- Keeps a crash sled from lifting off its rail. It bolts under a guide shoe.
- Datum: the rail's inner top edge; x outward over the rail, z up. The rail is 35 thick.
- A sliding liner, 470 long, lies under the rail from x = 0 to 55, with its underside at z = −45. It also lines the rail's edge, back to x = −11. The hook must support it and take its drag endways.
- The shoe's lower face is at z = −39, from x = −72 outward, 500 long.
- Fixed track parts: x = −80 inboard, x = 60 outboard, z = −105 below. Those below are cross ties, 20 thick and up to 1400 apart; between them the pit is open down to z = −375.
- Load: 170 kN downward on the hook, spread along the liner.
- It must come off with the sled standing on its track.
- 16 a year.

The load hangs beside the screws, so the hook is a short, wide cantilever. It is milled from S355 bright flat bar, 127 wide, 500 long and 40 thick, and runs from x = −72 to 55. That leaves 8 and 5 mm to the fixed parts.

Six M16 screws in one row at x = −29 hold it from below. With the sled moved until the hook hangs between two ties, screws and hook come out downward into the pit. From the screws to the middle of the liner is 56.5 mm. The moment of 9.6 kN m gives 91 MPa between the holes. Prying against the inner edge loads each screw with about 66 kN, which high-strength M16 screws carry.

A pocket 6 deep takes the lower part of the liner. It is 470.2 long, so its ends catch the drag with 0.2 of play. A cutter leaves round corners where the liner's are square, so the two inner corners are run out to a radius of 11.

CAD program (CadQuery, mm):

```python
"""Shoe hook."""

import cadquery as cq

RAIL = dict(w=160, h=35)
RAIL_EDGE = 635
SHOE_X = (563, 698)
SHOE_L = 500
SHOE_LEG = 624
LINER_L = 470
LINER_T = 10
LINER_SINK = 6
HOOK_T = 40
HOOK_TIP = 690
HOOK_SCREWS = [(606, y) for y in range(-190, 191, 76)]  # beside the rail, from the pit; their holes let a shoe be set by 0.75 either way
CLEAR = {3: 3.4, 4: 4.5, 5: 5.5, 6: 6.6, 8: 9, 10: 11, 12: 13.5, 16: 17.5, 20: 22, 24: 26, 30: 32, 36: 38}

LINER_LOW = -RAIL["h"] - LINER_T
SHOE_SPLIT = LINER_LOW + LINER_SINK


def on_rail(points):
    return [(x - RAIL_EDGE, y) for x, y in points]


def liner_pocket():
    """Its ends, in shoe and hook, take the liner's drag. Its corners are run out for the cutter."""
    back = SHOE_LEG - RAIL_EDGE
    end = (LINER_L + 0.2) / 2
    return (
        cq.Workplane("XY", origin=(0, 0, LINER_LOW))
        .moveTo(RAIL["w"], -end)
        .lineTo(back, -end)
        .threePointArc((back - 11, -end + 11), (back, -end + 22))
        .lineTo(back, end - 22)
        .threePointArc((back - 11, end - 11), (back, end))
        .lineTo(RAIL["w"], end)
        .close()
        .extrude(LINER_T - LINER_LOW)
    )


def make_shoe_hook():
    low, high = SHOE_X[0] - RAIL_EDGE, HOOK_TIP - RAIL_EDGE
    return (
        cq.Workplane("XY", origin=(0, 0, SHOE_SPLIT - HOOK_T))
        .center((low + high) / 2, 0)
        .rect(high - low, SHOE_L)
        .extrude(HOOK_T)
        .cut(liner_pocket())
        .copyWorkplane(cq.Workplane("XY", origin=(0, 0, SHOE_SPLIT)))
        .pushPoints(on_rail(HOOK_SCREWS))
        .hole(CLEAR[16], HOOK_T)
    )


result = make_shoe_hook()
```
